- Joins twelve stator coils into three phases and a star point, and brings the phases out to a connector beside the motor.
- Datum: motor axis, y toward the connector.
- Coil pins: twelve, 1 mm thick, on radius 24, the first at 15°. Neighbouring coils are wound in pairs from one wire, the first pair at 15° and 45°, so each coil has one end on a pin.
- Clocking peg: 1.5 mm thick at (22.8, 9.1).
- The rotor, 29.2 mm across, passes through during assembly. A fixed sleeve of 34 mm ends 2 mm above the board's seat.
- Housing: 54.7 mm bore, with a notch 10.5 mm wide toward +y.
- Connector: body centred at y = 34.4 and 4.6 mm deep, three posts at 3 mm pitch, with tails that may be cranked 1.4 mm either way. The outlet's wall is at y = 38.4.
- 200 V class, 1 A rms, 3.2 A peak.
- 20,000 a year.

A ring with a tongue reaches all twelve pins and the connector in one piece, with no loose phase wires inside the motor. It is an etched FR4 board, 1.6 mm thick.

The ring is 53 mm outside, about 0.9 mm clear of the housing all round. Its 36 mm bore clears both rotor and sleeve. The tongue is 9.2 mm wide, at least 0.6 mm clear of each side of the notch, and ends at y = 37.4, 1 mm short of the outlet's wall.

Pin holes are 1.2 mm for 1 mm pins, so all twelve drop in together. The 1.7 mm peg hole between two of them allows one position only.

The three phase holes are staggered: the outer two at y = 35.8, the middle one at y = 33. Their edges are then 3.0 mm apart. In one row at 3 mm pitch they would be 1.9 mm apart, which is little for the pads at this voltage.

A bare board would join nothing, so the model includes the copper: 35 µm on each side, within the 1.6 mm. All holes but the peg's are plated, with pads that reach 0.2 mm past the hole's edge. Each phase has two pairs of coils, opposite each other, in series. With the rotor's ten poles, opposite pairs wound alike give opposite voltages, so a track joins their like ends and the voltages add. U runs from its phase hole to the pin at 15°, through that pair to 45°, by track to 225°, and through the second pair to 195°. V does so by 135°, 165°, 345° and 315°, and W by 105°, 75°, 255° and 285°. The last pins, at 195°, 285° and 315°, are joined as the star point. This asks of the winding that all six pairs are wound alike, the second coil of each in the opposite sense to the first.

Tracks cross on opposite sides of the board, and three plated holes of 0.4 mm take them through. Copper of different circuits is at least 0.8 mm apart, the usual spacing under solder resist for up to 500 V. Tracks 0.5 mm wide in 35 µm copper carry 1 A rms and warm by less than 10 °C. Tracks and pads stay at least 2.4 mm off the housing and the sleeve. The tracks therefore pass the notch on the board's underside, because the notch's roof is only 1.4 mm above the board. Inside radius 21.2 mm they keep to the underside too, because the housing's hub, 39.2 mm across, is only 1.9 mm above the board.

The model, in build123d:

```python
"""Connection board."""

from math import cos, radians, sin
from build123d import *

SLOTS, TOOTH_0 = 12, 15
PEG_HOLE = 1.7
BOARD_PEG_AT = (24.4, 2.9)
PIN_AT = 24
BOARD_D = 53
BOARD_BORE = 36
BOARD_T = 1.6  # with the copper on both sides
PIN_HOLE = 1.2
TONGUE_W, TONGUE_END, TONGUE_R = 9.2, 37.4, 1  # it carries the phase header out into the power outlet
Y_HEADER = 34.4
PHASE_PITCH = 3
POST_STAGGER = 1.4
PHASE_HOLE = 1.1
TRACK_W, COPPER_T, PAD_RING, VIA_HOLE = 0.5, 0.035, 0.2, 0.4
LINK_R, LEAD_R, RIM_R = 20, 21.8, 24.4  # radii of the tracks on the underside
STAR_R, BRIDGE_R = 21.5, 22.95  # and of those on top, which stay clear of the housing's hub


def polar(radius, angle):
    return radius * cos(radians(angle)), radius * sin(radians(angle))


def ring_of(diameter, count, first=0):
    return [polar(diameter / 2, first + 360 * k / count) for k in range(count)]


PIN_HOLES = ring_of(2 * PIN_AT, SLOTS, TOOTH_0)
BOARD_PEG_HOLE = tuple(Vector(BOARD_PEG_AT).rotate(Axis.Z, TOOTH_0))[:2]
PHASE_WAYS = [(-PHASE_PITCH, 1), (0, -1), (PHASE_PITCH, 1)]  # U, V, W across the header, and the side to which each tail is cranked
PHASE_PADS = [(-x, Y_HEADER + side * POST_STAGGER) for x, side in PHASE_WAYS]
VIAS = [polar(BRIDGE_R, angle) for angle in (52.5, 67.5, 243)]  # two on U's way to its phase hole, one between U's pairs
PLATED = [(PIN_HOLE, PIN_HOLES), (PHASE_HOLE, PHASE_PADS), (VIA_HOLE, VIAS)]

# Tracks round the axis: radius, first and last angle. Radial tracks: angle, first and last radius
LOWER_ARCS = [
    (LEAD_R, 15, 52.5), (LEAD_R, 67.5, 83.7), (LEAD_R, 90, 135), (RIM_R, 95.6, 105),  # U, U, V and W, toward the phase holes
    (RIM_R, 45, 57), (LINK_R, 243, 417),  # between U's pairs
    (RIM_R, 63, 75), (LINK_R, 63, 237), (RIM_R, 237, 255),  # between W's pairs
]
LOWER_RADIALS = [
    (15, LEAD_R, PIN_AT), (52.5, LEAD_R, BRIDGE_R), (67.5, LEAD_R, BRIDGE_R), (135, LEAD_R, PIN_AT),
    (57, LINK_R, RIM_R), (243, LINK_R, BRIDGE_R), (63, LINK_R, RIM_R), (237, LINK_R, RIM_R),
]
PHASE_LEADS = [(0.8 * x, low, y) for (x, y), low in zip(PHASE_PADS, (LEAD_R, LEAD_R, RIM_R))]  # along the tongue, clear of the notch's sides
UPPER_ARCS = [
    (STAR_R, 195, 315), (STAR_R, 345, 525),  # the star point, and between V's pairs
    (BRIDGE_R, 52.5, 67.5), (BRIDGE_R, 225, 243),  # U's two bridges over other tracks
]
UPPER_RADIALS = [*[(angle, STAR_R, PIN_AT) for angle in (165, 195, 285, 315, 345)], (225, BRIDGE_R, PIN_AT)]


def board_outline():
    with BuildSketch() as outline:
        Circle(BOARD_D / 2)
        Rectangle(TONGUE_W, TONGUE_END, align=(Align.CENTER, Align.MIN))
        fillet([v for v in outline.vertices() if v.Y > BOARD_BORE / 2], TONGUE_R)
    return outline.sketch


def arc_track(radius, start, end):
    """A track round the axis, with rounded corners at its ends."""
    low, high, middle = radius - TRACK_W / 2, radius + TRACK_W / 2, (start + end) / 2
    with BuildSketch() as track:
        with BuildLine():
            ThreePointArc(polar(high, start), polar(high, middle), polar(high, end))
            Line(polar(high, end), polar(low, end))
            ThreePointArc(polar(low, end), polar(low, middle), polar(low, start))
            Line(polar(low, start), polar(high, start))
        make_face()
        with Locations(polar(radius, start), polar(radius, end)):
            Circle(0.6 * TRACK_W)
    return track.sketch


def copper(arcs, radials, leads=()):
    """One side's tracks, with the pads of all plated holes."""
    with BuildSketch() as side:
        for radius, start, end in arcs:
            add(arc_track(radius, start, end))
        for angle, low, high in radials:
            with Locations(polar((low + high) / 2, angle)):
                Rectangle(high - low, TRACK_W, rotation=angle)
        for x, low, high in leads:
            with Locations((x, low)):
                Rectangle(TRACK_W, high - low, align=(Align.CENTER, Align.MIN))
        for d, places in PLATED:
            with Locations(*places):
                Circle(d / 2 + PAD_RING)
        for d, places in PLATED:
            with Locations(*places):
                Circle(d / 2, mode=Mode.SUBTRACT)
    return side.sketch


with BuildPart() as board:
    with BuildSketch():
        add(board_outline())
        Circle(BOARD_BORE / 2, mode=Mode.SUBTRACT)
        with Locations(BOARD_PEG_HOLE):
            Circle(PEG_HOLE / 2, mode=Mode.SUBTRACT)
        with Locations(*PIN_HOLES):
            Circle(PIN_HOLE / 2, mode=Mode.SUBTRACT)
        with Locations(*PHASE_PADS):
            Circle(PHASE_HOLE / 2, mode=Mode.SUBTRACT)
        with Locations(*VIAS):
            Circle(VIA_HOLE / 2, mode=Mode.SUBTRACT)
    extrude(amount=BOARD_T - 2 * COPPER_T)
    extrude(copper(LOWER_ARCS, LOWER_RADIALS, PHASE_LEADS), amount=-COPPER_T)
    extrude(Plane.XY.offset(BOARD_T - 2 * COPPER_T) * copper(UPPER_ARCS, UPPER_RADIALS), amount=COPPER_T)

result = Pos(0, 0, COPPER_T) * board.part  # the underside's copper lies on z = 0
```
